Inside the hollow post of a display robot, a small camera looks out between two aluminium bars that clamp the edge of a glass pane. Take the lens axis as datum. The bars end 28 mm above and below it and reach from 24 mm behind it to 6 mm in front; each is held by an M4 clamp screw, with a 9 mm washer under its head, 55 mm from the axis in height and 19 mm behind it. These screws pass through slots in the bars and thread into steel blocks welded in the post. The camera is a 16 x 38 mm board of 10 g with an 11 mm barrel and two 3 mm screws 28 mm apart, one above the other. The post's rear wall is 26 mm behind the axis, and circuit boards begin 75 mm above and below. We need 200 a year.

Two clamp screws already sit either side of the camera, so a flat plate under their heads needs no fixings of its own. It bridges the 56 mm gap between the bars.

The plate is 124 x 36 mm, laser cut from 1.9 mm DC01, tumbled and zinc plated. Steel suits it because the clamping force passes through it and because it takes clinch nuts well. It ends 62 mm from the axis, 13 mm short of the circuit boards, and 2 mm clear of the post's rear wall.

The two 5.5 mm holes, 110 mm apart, give the M4 screws room, since the blocks they thread into are welded and can stand a little off. A 12 mm hole passes the 11 mm barrel. Two 4.2 mm holes, 28 mm apart, take M3 clinch nuts, so the camera can be changed with nobody holding a nut inside the post.

CAD program (CadQuery, mm):

```python
"""Module strap. Bridges two clamp bars, and carries the camera. The origin lies on the lens axis, in the face against the bars; x points to the robot's front, y up, and z the way the camera looks."""

import cadquery as cq

T_POST = 1.9
LOOSE = {4: 5.5, 6: 7.5}  # through welded pieces and across bends
CLINCH_HOLE = {3: 4.2, 4: 5.4, 6: 8.7}
POST_D = 56
POST_REAR = -379
CAMERA_Y = POST_REAR + POST_D / 2
BAR_PITCH = 410
BAR_REAR = -375
BAR_SCREWS = (-150, 0, 150)
SPINE_W = 10
SPINE_Y = BAR_REAR + SPINE_W / 2
STRAP_SPAN = BAR_PITCH - 2 * BAR_SCREWS[-1]
MODULE_SCREWS = 28
MODULE_STRAP_W = 36


def pair(pitch, at=(0, 0), along="y"):
    return [(at[0] + s * pitch / 2 * (along == "x"), at[1] + s * pitch / 2 * (along == "y")) for s in (1, -1)]


strap = (
    cq.Workplane("XY")
    .center(BAR_REAR + MODULE_STRAP_W / 2 - CAMERA_Y, 0)
    .rect(MODULE_STRAP_W, STRAP_SPAN + 14)
    .extrude(-T_POST)
    .edges("|Z")
    .fillet(3)
    .faces(">Z")
    .workplane(origin=(0, 0, 0))
    .hole(12)
    .pushPoints(pair(STRAP_SPAN, (SPINE_Y - CAMERA_Y, 0)))
    .hole(LOOSE[4])
    .pushPoints(pair(MODULE_SCREWS))
    .hole(CLINCH_HOLE[3])
)

result = strap
```
